Please design the cover for the opening under the drone's power board. The hub's lower plate is 2 mm aluminium with a 76 mm round opening; take its centre and the plate's underside as datum. Live battery terminals hang into the opening. Their lugs reach 10 mm below the plate, and nobody may touch them or drop a tool on them.

Four battery leads, 8.5 mm thick, leave horizontally: two to the front and two to the rear, at 11.5 mm left and right of the centre, with their axes 6 mm below the plate. They must not sag or chafe.

Four M3 lock nuts stand under the plate on a 50 mm radius, at 30, 150, 210 and 330 degrees from the craft's right. A cargo plate lies 42 mm below. You may drill or tap the hub plate outside the opening. Drizzle gets in. The cover comes off for service. We need 2,000 a year.

The cover has to insulate, survive a fault at the terminals and come off easily. A cup moulded in flame-retardant polycarbonate does this, and 2,000 a year carry a simple two-plate mould.

The cup is 80 mm across at the rim, so it laps the opening by 2 mm all round and stays clear of the nuts. It is 15 mm deep with a 2 mm floor, which leaves 3 mm under the lugs. Walls lean 3 degrees to leave the mould.

Four round-bottomed notches, about 9 mm wide and 10.5 mm deep, let the leads out. Their floors lie 0.25 mm under the leads and carry them if they sag. They don't hold them, though: a lead has 0.25 mm of play on each side and 1.75 mm up to the plate, so in flight it rubs on the notch's square edges. As drawn, the cup misses the need that the leads must not chafe. Each lead must get a heat-shrink sleeve, 0.5 mm thick, from its lug to 20 mm outside the cup. That makes it 9.5 mm thick, 0.5 mm more than the notch is wide at the lead's axis, so its soft insulation sits tight there and the sleeve takes the wear.

Two ears, 2.5 mm thick, take M3 screws at 47 mm left and right. There they miss both the leads and the nuts. A 2.5 mm hole in the middle of the floor drains water.

CAD program (FreeCAD, mm):

```python
"""Board guard. An insulating cup that shuts the opening under the board; its notches carry the battery leads if they sag"""

import FreeCAD as App
import Part
from FreeCAD import Vector
from math import radians, tan

CLEAR = {3: 3.4, 4: 4.5, 5: 5.5}
MOULD_DRAFT = 3
PLATE_T = 2
PLATE_GAP = 44
DECK = PLATE_GAP / 2 + PLATE_T  # outer faces of the hub's two plates, from the plane midway between them; BOARD_Z and LUG_Z count from there too
FLOOR_HOLE_D = 76
BOARD_LIFT = 6
FEED_PAD_X = 11.5
TERMINAL = (13, 13, 10)
LUG_D = 8
GUARD_WALL, GUARD_H, GUARD_NOTCH, GUARD_EAR, GUARD_SCREW_X = 2, 15, 9, (10, 2.5), 47
COVER_DRAIN = 2.5
BOARD_Z = -PLATE_GAP / 2 + BOARD_LIFT
LUG_Z = BOARD_Z - TERMINAL[2]

GUARD_SCREWS = [(s * GUARD_SCREW_X, 0) for s in (-1, 1)]
r, lean = FLOOR_HOLE_D / 2, tan(radians(MOULD_DRAFT))


def guard_body():
    """The guard's outside as a solid, its rim in z = 0."""
    rim = r + GUARD_WALL
    cup = Part.makeCone(rim - GUARD_H * lean, rim, GUARD_H, Vector(0, 0, -GUARD_H))
    cup = cup.makeFillet(1.5 * GUARD_WALL, [e for e in cup.Edges if e.CenterOfMass.z < 0.1 - GUARD_H])

    # the ears: a drafted bar with a half cone at each end
    ear_r, ear_t = GUARD_EAR[0] / 2, GUARD_EAR[1]
    tip_r = ear_r - ear_t * lean
    x = -GUARD_SCREW_X
    section = Part.makePolygon([
        Vector(x, -ear_r, 0),
        Vector(x, ear_r, 0),
        Vector(x, tip_r, -ear_t),
        Vector(x, -tip_r, -ear_t),
        Vector(x, -ear_r, 0),
    ])
    bar = Part.Face(section).extrude(Vector(2 * GUARD_SCREW_X, 0, 0))
    end = Part.makeCone(tip_r, ear_r, ear_t, Vector(0, 0, -ear_t), Vector(0, 0, 1), 180)
    ends = [
        end.rotated(Vector(0, 0, 0), Vector(0, 0, 1), -90 * s).translated(Vector(s * GUARD_SCREW_X, 0, 0))
        for s in (-1, 1)
    ]
    ears = bar.multiFuse(ends).removeSplitter()
    return cup.fuse(ears).removeSplitter()


body = guard_body()
floor, lead = GUARD_WALL - GUARD_H, LUG_Z - LUG_D / 2 + DECK

room = Part.makeCone(r + floor * lean, r, -floor, Vector(0, 0, floor))
room = room.makeFillet(GUARD_WALL / 2, [e for e in room.Edges if e.CenterOfMass.z < floor + 0.1])
guard = body.cut(room)

notch_h = GUARD_NOTCH / 2 - lead
top = GUARD_NOTCH / 2 - lead * lean
bottom = top - notch_h * lean
profile = Part.makePolygon([
    Vector(-top, -2 * r, 0),
    Vector(top, -2 * r, 0),
    Vector(bottom, -2 * r, -notch_h),
    Vector(-bottom, -2 * r, -notch_h),
    Vector(-top, -2 * r, 0),
])
notch = Part.Face(profile).extrude(Vector(0, 4 * r, 0))
notch = notch.makeFillet(
    GUARD_NOTCH / 2 - 0.5,
    [e for e in notch.Edges if e.Length > 2 * r and e.CenterOfMass.z < 0.1 - notch_h],
)
for s in (-1, 1):
    guard = guard.cut(notch.translated(Vector(s * FEED_PAD_X, 0, 0)))

for x, y in GUARD_SCREWS:
    guard = guard.cut(Part.makeCylinder(CLEAR[3] / 2, GUARD_H + 2, Vector(x, y, -GUARD_H - 1)))
guard = guard.cut(Part.makeCylinder(COVER_DRAIN / 2, GUARD_H + 2, Vector(0, 0, -GUARD_H - 1)))

result = guard
Part.show(result)
```
